- Holds a small servo motor in a robot's wrist and lets its toothed belt be tensioned.
- Datum: the motor's axis; x along the belt.
- Motor: 40 mm square flange, 5 mm thick, with a 30 mm pilot, 3 mm high, and four 3.4 mm holes on a 46 mm circle at 45°. Its screws go in from the motor's side, on the bench.
- Wrist casting: a recess 48 mm along x and 67 mm across, with corners of 5.2 mm radius. In its floor are a 44 mm square window, which the motor hangs through, and four M4 threads at (±15, ±27.5).
- Belt adjustment: 3 mm along x. The belt pulls with about 70 N at peak torque.
- Closed, dry room; 300 a year.

A flat plate does it all: it bridges the window, carries the motor and slides. Laser-cut S235, 4 mm thick, gives M3 threads more than one diameter long, and 70 N hardly loads it. Zinc keeps rust away.

The plate is 44 × 66 mm, so in the recess it has 4 mm of free travel along x and 1 mm across. While the belt is tightened, the M4 screws guide it, since they have only 0.5 mm of play across in its slots. It rests on the floor above and below the window, where the M4 threads are.

Its four slots for these screws are 4.5 mm wide with 3 mm between their end centres, which is the adjustment asked for. The central hole is 30.2 mm and centres the motor by its pilot. The motor's threads are in the plate, since its screws come from behind; so no nuts are needed.

The part in CadQuery (millimetres):

```python
"""J6 motor plate."""

import cadquery as cq

CLEAR = {3: 3.4, 4: 4.5, 5: 5.5, 6: 6.6, 8: 9, 10: 11, 12: 13.5}
MOTOR_PLATE_T, TENSION = 4, 3                    # slots give the belts this much travel

J6_MOTOR = {"pilot": 30, "pcd": 46, "screw": 3}


def corners(x, y):
    return [(i * x, j * y) for i in (-1, 1) for j in (-1, 1)]


J6_PLATE, J6_PLATE_SCREWS = (44, 66), corners(15, 27.5)


def motor_plate(edge, motor, screws, way):
    """A plate with the motor's pilot, and slots along "way" that tension the belt."""
    return (
        cq.Workplane("XY")
        .rect(*edge)
        .extrude(MOTOR_PLATE_T)
        .edges("|Z")
        .fillet(5)
        .faces(">Z")
        .workplane(origin=(0, 0, MOTOR_PLATE_T))
        .hole(motor["pilot"] + 0.2)
        .pushPoints(screws)
        .slot2D(TENSION + CLEAR[4], CLEAR[4], way)
        .cutThruAll()
    )


# motor screws
result = (
    motor_plate(J6_PLATE, J6_MOTOR, J6_PLATE_SCREWS, 0)
    .faces(">Z")
    .workplane(origin=(0, 0, MOTOR_PLATE_T))
    .polarArray(J6_MOTOR["pcd"] / 2, 45, 360, 4)
    .hole(J6_MOTOR["screw"])
)
```
